Please design the outer skin of a record player's base, an open wooden box that should feel like a suitcase. Bare wood measures 349 x 251 x 61.5 mm, with 8 mm rounds on its upright and bottom edges. The colour changes twice a year.

A deck board, 335.4 x 237.4 mm, drops into the 337 x 239 mm mouth and rests on a ledge 5 mm below the finished rim. Metal caps hide 23 mm of each bottom corner.

Keep clear, with heights from the finished underside and x from the middle:
- front: two grilles, 71.6 x 40.6 mm, at x ±113.5, height 32.5, to be held by their edges; M3 screws at ±42.5 and ±63.5, height 48; 2.2 mm screws at ±9.3, height 53.5
- rear: socket opening 56 x 24 mm, height 28; 2.9 mm screws at ±37, height 28, at ±140, height 18, and at ±83, ±100, ±117, height 52.5
- bottom: M3 screws on 280 x 184 mm
- 1.4 mm cap nails, 18 mm from the finished edges

50,000 a year.

Colour lots call for a sheet that is changed by the roll: PU leatherette, 0.5 mm thick. It is die-cut flat, glued, drawn round the box and turned in over the rim. The gathers at the bottom corners disappear under the caps.

The turn-in goes 5 mm down inside and ends at the ledge, so the deck board lies on wood and not on a ragged edge. With 0.5 mm on each wall the mouth is 336 x 238 mm, which leaves the board 0.3 mm all round.

The two grille openings are 68 x 37 mm, smaller than the grilles, so the skin laps 1.8 mm over each rim and holds it. The socket opening follows the wood.

Screw holes are punched with room to spare: 3.4 mm for the M3 and 2.9 mm screws, 2.5 mm for the 2.2 mm screws and 1.6 mm for the nails. No thread then catches the sheet and winds it up.

CAD program (CadQuery, mm):

```python
"""Base covering."""

import cadquery as cq

CASE_L, CASE_W, BASE_H = 350, 252, 62.5
EDGE_R = 8  # on the wood
SKIN, TURN_IN = 0.5, 5  # leatherette, and its reach down the inside
WALL = 9
REBATE = 3
WOOD_L, WOOD_W = CASE_L - 2 * SKIN, CASE_W - 2 * SKIN
ROOM_L, ROOM_W = WOOD_L - 2 * WALL, WOOD_W - 2 * WALL
FOOT_PITCH = (280, 184)
REAR_FOOT_Z = 18
CLEAR = 3.4
SMALL_CLEAR = 2.5
CAP_PIN = 18
PIN_HOLE = 1.6
GRILLE_X, GRILLE_Z, GRILLE_L, GRILLE_H, GRILLE_R = 113.5, 32.5, 68, 37, 4.5
HINGE_X = 100
HINGE_SCREWS = (-17, 0, 17)
HINGE_SCREW_Z = 10
JACK_Z = 28
JACK_OPENING = (56, 24, 4)
JACK_SCREW_X = 37
KEEPER_SCREW_X = 9.3
KEEPER_SCREW_Y = -9
HANDLE_X = 53
HANDLE_Z = 48
PLATE_SCREW_X = 10.5
CUT = 3  # reach of the openings to either side of a face

GRILLES = [(x, GRILLE_Z) for x in (-GRILLE_X, GRILLE_X)]
HANDLE_SCREWS = [(x + dx, HANDLE_Z) for x in (-HANDLE_X, HANDLE_X) for dx in (-PLATE_SCREW_X, PLATE_SCREW_X)]
KEEPER_SCREWS = [(x, BASE_H + KEEPER_SCREW_Y) for x in (-KEEPER_SCREW_X, KEEPER_SCREW_X)]
JACK_SCREWS = [(x, JACK_Z) for x in (-JACK_SCREW_X, JACK_SCREW_X)]
REAR_FEET = [(way * FOOT_PITCH[0] / 2, REAR_FOOT_Z) for way in (-1, 1)]
HINGES = [(x + dx, BASE_H - HINGE_SCREW_Z) for x in (-HINGE_X, HINGE_X) for dx in HINGE_SCREWS]


def wall_pins(length):
    """Where the caps are nailed on."""
    return [(way * (length / 2 - CAP_PIN), CAP_PIN) for way in (-1, 1)]


def rounded_box(length, width, height, radius):
    """Stands on z = 0; all edges but the top ones are round."""
    return (
        cq.Workplane("XY")
        .box(length, width, height, centered=(True, True, False))
        .edges("|Z or <Z")
        .fillet(radius)
    )


def mouth(inset):
    """Between the wooden rims, as deep as the leatherette is turned in."""
    return cq.Workplane("XY", origin=(0, 0, BASE_H - TURN_IN)).box(
        ROOM_L + 2 * REBATE - 2 * inset,
        ROOM_W + 2 * REBATE - 2 * inset,
        TURN_IN,
        centered=(True, True, False),
    )


# What the leatherette lies on: the wood's outside, its rim and the top of its inside
carcass = (
    rounded_box(WOOD_L, WOOD_W, BASE_H - 2 * SKIN, EDGE_R)
    .translate((0, 0, SKIN))
    .cut(mouth(0))
)

covering = rounded_box(CASE_L, CASE_W, BASE_H, EDGE_R + SKIN).cut(carcass).cut(mouth(SKIN))

# Openings through the covering: grilles, jack panel, screws and nails
front = cq.Workplane("XZ", origin=(0, -CASE_W / 2, 0))
rear = cq.Workplane("XZ", origin=(0, CASE_W / 2, 0))

grilles = (
    front.pushPoints(GRILLES)
    .box(GRILLE_L, GRILLE_H, 2 * CUT)
    .edges("|Y")
    .fillet(GRILLE_R)
)
front_holes = (
    front.pushPoints(wall_pins(CASE_L)).circle(PIN_HOLE / 2)
    .pushPoints(HANDLE_SCREWS).circle(CLEAR / 2)
    .pushPoints(KEEPER_SCREWS).circle(SMALL_CLEAR / 2)
    .extrude(CUT, both=True)
)

jack_l, jack_h, jack_r = JACK_OPENING
jack_panel = (
    rear.pushPoints([(0, JACK_Z)])
    .box(jack_l, jack_h, 2 * CUT)
    .edges("|Y")
    .fillet(jack_r)
)
rear_holes = (
    rear.pushPoints(wall_pins(CASE_L)).circle(PIN_HOLE / 2)
    .pushPoints(HINGES + REAR_FEET + JACK_SCREWS).circle(CLEAR / 2)
    .extrude(CUT, both=True)
)

bottom_holes = (
    cq.Workplane("XY")
    .rarray(CASE_L - 2 * CAP_PIN, CASE_W - 2 * CAP_PIN, 2, 2).circle(PIN_HOLE / 2)
    .extrude(CUT, both=True)
)
foot_holes = (
    cq.Workplane("XY")
    .rarray(*FOOT_PITCH, 2, 2).circle(CLEAR / 2)
    .extrude(CUT, both=True)
)

covering = (
    covering.cut(grilles)
    .cut(front_holes)
    .cut(jack_panel)
    .cut(rear_holes)
    .cut(bottom_holes)
    .cut(foot_holes)
)

for x in (-CASE_L / 2, CASE_L / 2):
    side_holes = (
        cq.Workplane("YZ", origin=(x, 0, 0))
        .pushPoints(wall_pins(CASE_W))
        .circle(PIN_HOLE / 2)
        .extrude(CUT, both=True)
    )
    covering = covering.cut(side_holes)

result = covering
```
